This is the upright plate of a welded motor bracket. A 3 kg motor and gearhead hang from the bracket's shelf, with their axis 34 mm in front of this plate, and react up to 13 N m about the vertical.

Take the bottom middle of the plate as datum. The shelf, 64 wide and 6 thick, is welded across the front at the bottom edge. Two 6 mm gussets stand on it, with their outer faces at x = ±32, up to 36 high. The back bolts flat against a hanger plate that has M5 threads at x = ±37.5, heights 11 and 31, and two 4 mm dowels at x = ±14, height 21. A key must reach the screws from the front, past the gussets. The shaft above has to line up with a fixed one, so the mounting face must be true after welding. Four are needed a year, for use in air.

Forces are small here: 3 kg at 34 mm is 1 N m, and 13 N m across screws 75 mm apart is under 180 N. What matters is a flat face. I cut the plate from 8 mm 304 and mill it to 6 mm after the bracket is welded, so that weld distortion is machined away.

The plate is 86 mm wide because the screws must sit outside the gussets. An M5 cap head is 8.5 mm across, so at x = 37.5 it clears the gusset by 1.25 mm and still has 5.5 mm from hole centre to edge. That leaves no room for a weld bead, so the gussets are welded to this plate on their inner sides only. The height of 40 mm covers the gussets' 36.

The screw holes are 5.5 mm, which lets the bracket shift 0.25 mm sideways while the shafts are brought into line; front to back, the hanger is shifted on its own foot. The two 4 mm dowel holes are then reamed through both plates, and the bracket can come off and return to the same place. Laser cutting gives the outline and screw holes in one go, with 2 mm corners. The dowel holes are drawn at their finished 4 mm, so they are left out of the cut and drilled 3 mm in each plate. Once the shafts are in line, they are drilled 3.8 mm through both plates, ready for the reamer.

The model, in CadQuery:

```python
"""Small bracket back. It lies flat: its height runs along Y from the bottom edge, and z = 0 is the mounting face."""

import cadquery as cq

PLATE_T = 6
BRACKET_H = (40, 48)
EAR_W = (86, 118)
EAR_SCREWS = ([(x, z) for x in (-37.5, 37.5) for z in (11, 31)], [(x, z) for x in (-52, 52) for z in (11, 37)])
BRACKET_DOWELS = [(-14, 21), (14, 21)]
CLEAR = {2: 2.4, 3: 3.4, 4: 4.5, 5: 5.5, 6: 6.6, 8: 9, 12: 13}
DOWEL_D = 4
SMALL = 0
size = SMALL

back = (
    cq.Workplane("XY")
    .box(EAR_W[size], BRACKET_H[size], PLATE_T, centered=(True, False, False))
    .edges("|Z")
    .fillet(2)
)
back = (
    back.cut(cq.Workplane("XY").pushPoints(EAR_SCREWS[size]).circle(CLEAR[5] / 2).extrude(PLATE_T))
    .cut(cq.Workplane("XY").pushPoints(BRACKET_DOWELS).circle(DOWEL_D / 2).extrude(PLATE_T))
)

result = back
```
